- Closes the underside of the motor pod at the end of a drone's arm, and cools the speed controller.
- Datum: motor axis, x outward along the arm, mm.
- Pod's lower edge: a 70 circle about the datum, drawn out by tangents to a straight edge 36 long at x -38. Its pocket is a 67 circle about the datum, less a 7 boss round each thread.
- M2.5 threads in the pod: three on a 61 circle, the first on +x.
- Speed controller: base 44 x 28, 28 g, centred, 44 along x. It is bonded on and sheds about 8 W. It comes out with the cover for repair.
- The arm rises 4° outward. The pod also leans 3° about x, to one side on three arms and to the other on the other three; one cover serves all six. Some rain enters the pod from above.
- The propeller's wash blows over the outside.
- Mass here sits at the far end of the arm: keep it low.
- 600 a year.

This cover is a heat spreader first and a lid second. Nylon would close the pod, but it would hold the controller's 8 W inside. Aluminium 6061-T6 spreads the heat over the whole underside, where the propeller's wash takes it away. How warm the controller gets is still to be tested.

A flat 1 mm sheet, cut by laser, is enough: it carries only 28 g between three screws. It weighs about 11 g, and 2 mm would add as much again at the end of every arm.

The outline follows the pod's edge, so no lip catches the air. The three screw holes are 2.9 mm for M2.5. Because the arm rises outward and the pod leans, water gathers at the inboard end, to one side. A single 2.5 mm drain on the axis, at x -29, would miss that spot: it would leave a pool up to 0.8 mm deep, which reaches the controller's corner. So there are two 2.5 mm drains at x -24, y 18 and -18, one for each lean; they leave 0.2 mm, and lie 3 mm clear of the controller. The blank is tumbled to take off the burrs, then anodised.

The model, in OpenSCAD:

```openscad
// Pod cover.

$fn = 96;

POD_R = 35;
POD_FACE = -38;
POD_FACE_HALF = 18;
COVER_T = 1;
COVER_PCD = 61;
DRAINS = [[-24, -18], [-24, 18]];

// A circle round the motor, drawn out to a flat face at the neck.
module pod_outline() {
    hull() {
        circle(r = POD_R, $fn = 192);
        polygon([
            [0, 0],
            [POD_FACE, POD_FACE_HALF],
            [POD_FACE, -POD_FACE_HALF]
        ]);
    }
}

module cover() {
    linear_extrude(height = COVER_T)
        difference() {
            pod_outline();
            for (k = [0 : 2])
                rotate(360 * k / 3)
                    translate([COVER_PCD / 2, 0])
                        circle(r = 1.45);
            // rain drains at the inboard end, one for each lean of the pod
            for (p = DRAINS)
                translate(p)
                    circle(r = 1.25);
        }
}

cover();
```
